Two batteries ride low between the tracks of an outdoor wheelchair. Design what they stand on.

Positions are forward of the drive axis and sideways from the chair's middle, in mm.
- Batteries: 307 long, 169 wide, 30 kg each, centred at (68, ±134). Allow double weight for bumps.
- Support: two steel cross tubes, 25.4 wide, at -87 and 115.
- The batteries must not shift forward or outward. Each slides out rearward without being lifted.
- Removable rear stops are held by M8 bolts at -116, ±94 and ±174.
- Guides, a charger rack and the lug of the seat's actuator are welded on top between the batteries; the lug stands at 118, over the front tube, and the actuator pushes or pulls it with up to 6000 N.
- Overall width up to 480.
- Wash water must run out.
- One per chair, 400 a year.

The cross tubes do the carrying, so the tray can be thin sheet: S235, 3 mm, laser-cut and folded.

Under the batteries, the worst place is the overhang ahead of the front tube. About 94 mm of each battery lies there, some 180 N at double weight. Acting 47 mm out, that is 8.4 N·m on a strip as wide as the battery: 33 MPa.

The actuator's lug loads the floor far more. Its push goes straight down into the front tube, but its pull would peel thin sheet away. So the floor must be welded to that tube right under the lug, 50 mm along both the front and the rear side of the tube. The front weld takes the larger share, 6000 × 15.7 / 25.4 = 3700 N. If only the 20 mm nearest the lug carries it, with a 2 mm throat, that is 93 MPa, which the weld and S235 bear.

Lips on the front and both sides stand 21 mm above the floor. They leave 2.5 mm beside each battery and 3.5 mm in front. The rear edge stays flat, so a battery slides straight out once its stop is unbolted.

Gaps of 5 mm at the front corners keep the folds apart and let water out. Four 30 mm holes drain the floor under the batteries. Four 9 mm holes take the rear stops' bolts.

The outside measures 360 × 448 mm. It is welded to the tubes and powder coated with the chassis.

CAD program (OpenSCAD, mm):

```openscad
// Battery tray.

$fn = 96;

SIDES = [-1, 1];  // right, left

SHEET = 3;
CLEAR_8 = 9;
TRAY_X = [-132, 222];
TRAY_Y = 218;
TRAY_LIP = 18;
BATTERY_AT = [68, 134];
GATE_BOLT_X = -116;
GATE_BOLT_Y = 40;
GATE_BOLTS = [for (side = SIDES, k = [-1, 1]) [GATE_BOLT_X, side * BATTERY_AT[1] + k * GATE_BOLT_Y]];

TRAY_RELIEF = 5;
TRAY_DRAINS = [for (x = [-20, 190], y = [-134, 134]) [x, y]];

back = TRAY_X[0];
front = TRAY_X[1];
gap = TRAY_RELIEF;

// Points on an arc about a centre, from one angle to another.
function arc(centre, r, from, to, n = $fn / 4) =
    [for (k = [0:n]) let (a = from + (to - from) * k / n) centre + r * [cos(a), sin(a)]];

module tray_floor() {
    difference() {
        union() {
            translate([back, -TRAY_Y]) square([front - gap - back, 2 * TRAY_Y]);
            translate([back, -(TRAY_Y - gap)]) square([front - back, 2 * (TRAY_Y - gap)]);
        }
        for (p = TRAY_DRAINS) translate(p) circle(15);
        for (p = GATE_BOLTS) translate(p) circle(d = CLEAR_8);
    }
}

// A lip along y that bends up from the floor's edge at x = 0; it reaches 1 into the floor.
module bent_lip(width) {
    inside = SHEET;
    outside = inside + SHEET;
    centre = [0, outside];
    rotate([90, 0, 0])
        linear_extrude(width, center = true)
            polygon(concat(
                [[-1, SHEET], [-1, 0]],
                arc(centre, outside, -90, 0),
                [[outside, outside + TRAY_LIP], [inside, outside + TRAY_LIP]],
                arc(centre, inside, 0, -90)
            ));
}

union() {
    linear_extrude(SHEET) tray_floor();
    translate([front, 0, 0]) bent_lip(2 * (TRAY_Y - gap));
    for (side = SIDES)
        translate([(back + front - gap) / 2, side * TRAY_Y, 0])
            rotate([0, 0, side * 90])
                bent_lip(front - gap - back);
}
```
